- Thin foil cylinders shield a vacuum furnace's heaters. They only work while they do not touch. This piece keeps the innermost off the next.
- Both foils are molybdenum, 0.5 mm thick and about 1 m long. The inner one's outside is at radius 423.5 mm, the outer one's inside at radius 430.
- Three pieces share the length. Each lies between a row of 16 mm ceramic sleeves and a row of 38 mm nozzles, which cross the gap and leave 49 mm between them.
- It must stay put without fasteners and be fitted from inside, before the inner foil goes in.
- The heaters just inside are rated for 1315 °C. No carbon, and nothing that evaporates.
- Apart from the light foil it carries no load.
- 36 a year.

Round wire touches each foil along a line only, so it passes little heat from one to the other. The gap is 430 − 423.5 = 6.5 mm, and 6 mm wire fills it with 0.5 mm to spare.

Next to the innermost shield stainless steel would soften, so the wire is molybdenum like the foils, and grows as they do.

In place, as the model shows it, the hoop has a middle radius of 427 mm and is open by 12 mm. Rolled to that radius it would not press on the foil, so it is rolled 15 mm larger, to 442 mm, and then stands open by about 106 mm. It can be closed, slipped in and let go against the outer foil, where it holds itself. Held at 427 mm, the wire is stressed to 320,000 × 3 × (1/427 − 1/442) = 76 MPa, which cold molybdenum bears without taking a set. The spring serves only for fitting: so near the heaters molybdenum relaxes, and after the first heats the hoop no longer presses outward but keeps its fitted size. By then the inner foil is in and shuts it into the gap, with the 0.5 mm of play. The rows of sleeves and nozzles keep it from wandering along the furnace.

The opening also gives it room to lengthen. If the wire runs 100 K hotter than the foil round it, it grows by 2683 × 5.5 × 10⁻⁶ × 100 = 1.5 mm more, far less than the 12.

Rolled wire needs no tooling of its own and wastes almost none of a costly metal.

The model, in build123d:

```python
"""First shield hoop, as it sits in the furnace. It is rolled larger, to a middle radius of 442, so that it springs outward."""

import math
from build123d import *

INNER_R = 450
SHIELD_RADII = (423, 430, 437, 443)
SHIELD_GAP = 12
HOOP_WIRES = (6, 6, 5, 6)
HOOP_SEAM = 90


def open_ring(section, seam, gap):
    """Revolves a sketch about the y axis, and leaves it open over gap degrees at the angle seam."""
    revolve(Rot(0, gap / 2 - seam, 0) * section, Axis.Y, 360 - gap)


HOOP_RADII = [r - d / 2 for r, d in zip((*SHIELD_RADII[1:], INNER_R), HOOP_WIRES)]
layer = 0

r = HOOP_RADII[layer]
with BuildPart() as hoop:
    with BuildSketch(mode=Mode.PRIVATE) as section:
        with Locations((r, 0)):
            Circle(HOOP_WIRES[layer] / 2)
    open_ring(section.sketch, HOOP_SEAM, math.degrees(SHIELD_GAP / r))

result = hoop.part
```
